Twelve identical leaves per clutch, 600,000 a year, join a pulley hub to a steel disc. They carry the drive, and push the disc up against a brake when the magnet is off.

They work in six stacked pairs, spaced 60° round the axis. Each is riveted to the hub at radius 26 and runs tangentially from there to the disc's rivet, 56 mm away. Rivets are 5 mm, with 9.5 mm heads. Each leaf's disc end lies 1 mm below its hub end at rest, 1.4 mm when pulled in, and 2.4 mm when pulled in with worn faces.

At rest the twelve together must push up with 200 N. The worst drive torque, 130 N m, pulls each leaf with 417 N. A 40.05 mm sleeve turns inside the hub, and a fixed ring of radius 71 surrounds the outer ends. Conditions are damp and dusty.

Each leaf must give 17 N at rest and take 417 N in tension. A strip of hardened spring steel, 0.6 x 11 mm, does both. Between rivet heads it is 46.5 mm long, with a rate of 12EI/L³ = 4.9 N/mm, so it has to sit 3.5 mm from its free shape. It is stamped, cranked 2.5 mm upward, tumbled and phosphated. Fitted, it becomes a shallow S that drops 1 mm.

Pulled in, bending is 670 MPa and tension 417 / 6.6 = 63 MPa. The pull acting on the drop adds about 80. After 1 mm of wear the total is about 1,040 MPa, so fatigue life must be tested.

Width is limited by the sleeve: 11 mm leaves 0.47 mm. The hub end has 5 mm corner radii, because a square corner would touch the next leaf. The outer end stops 6 mm past its hole with 3 mm corners, 2.5 mm inside the ring. Both holes are 5.2 mm.

CAD program (OpenSCAD, mm):

```openscad
/*
Leaf spring. As it sits: a strip that is cranked upward when free, sprung down into an S between pulley and armature.
*/

$fn = 96;

LEAF_T = 0.6;
LEAF_DROP = 1; // from the pulley down to the armature
LEAF_W = 11;
LEAF_END = 6;
LEAF_CORNER = 3;
LEAF_L = 56;
LEAF_HEEL = 5;
LEAF_BOW = 280;
RIVET_HOLE = 5.2;
RIVET_HEAD = 9.5;
LEAF_RAMP = (LEAF_L - RIVET_HEAD) / 2;

slope = atan2(LEAF_DROP, LEAF_RAMP);
bend_1 = (LEAF_L - LEAF_RAMP) / 2;
bend_2 = (LEAF_L + LEAF_RAMP) / 2;
// from each bend's corner to the ends of its arc
reach_1 = LEAF_BOW * tan(slope / 2);
reach_2 = (LEAF_BOW + LEAF_T) * tan(slope / 2);

// centres of the bends
centre_1 = [bend_1 - reach_1, -LEAF_BOW];
centre_2 = [bend_2 + reach_2, -LEAF_DROP + LEAF_T + LEAF_BOW];

bend_steps = 12;
eps = 0.01;

function arc(centre, r, from, to) = [
    for (i = [0 : bend_steps])
        let (a = from + (to - from) * i / bend_steps)
            centre + r * [cos(a), sin(a)]
];

// side view, slightly longer than the leaf
module profile() {
    polygon(concat(
        // underside
        [[-LEAF_W / 2 - eps, 0]],
        arc(centre_1, LEAF_BOW, 90, 90 - slope),
        arc(centre_2, LEAF_BOW + LEAF_T, -90 - slope, -90),
        [[LEAF_L + LEAF_END + eps, -LEAF_DROP]],
        // upper side
        [[LEAF_L + LEAF_END + eps, -LEAF_DROP + LEAF_T]],
        arc(centre_2, LEAF_BOW, -90, -90 - slope),
        arc(centre_1, LEAF_BOW + LEAF_T, 90 - slope, 90),
        [[-LEAF_W / 2 - eps, LEAF_T]]
    ));
}

module rivet_holes() {
    for (y = [0, LEAF_L])
        translate([0, y])
            circle(d = RIVET_HOLE);
}

// top view
module outline() {
    difference() {
        hull()
            for (side = [-1, 1]) {
                translate([side * (LEAF_W / 2 - LEAF_HEEL), -LEAF_W / 2 + LEAF_HEEL])
                    circle(r = LEAF_HEEL);
                translate([side * (LEAF_W / 2 - LEAF_CORNER), LEAF_L + LEAF_END - LEAF_CORNER])
                    circle(r = LEAF_CORNER);
            }
        rivet_holes();
    }
}

intersection() {
    rotate([90, 0, 90])
        linear_extrude(height = LEAF_W + 2 * eps, center = true)
            profile();
    linear_extrude(height = 2 * LEAF_W, center = true)
        outline();
}
```
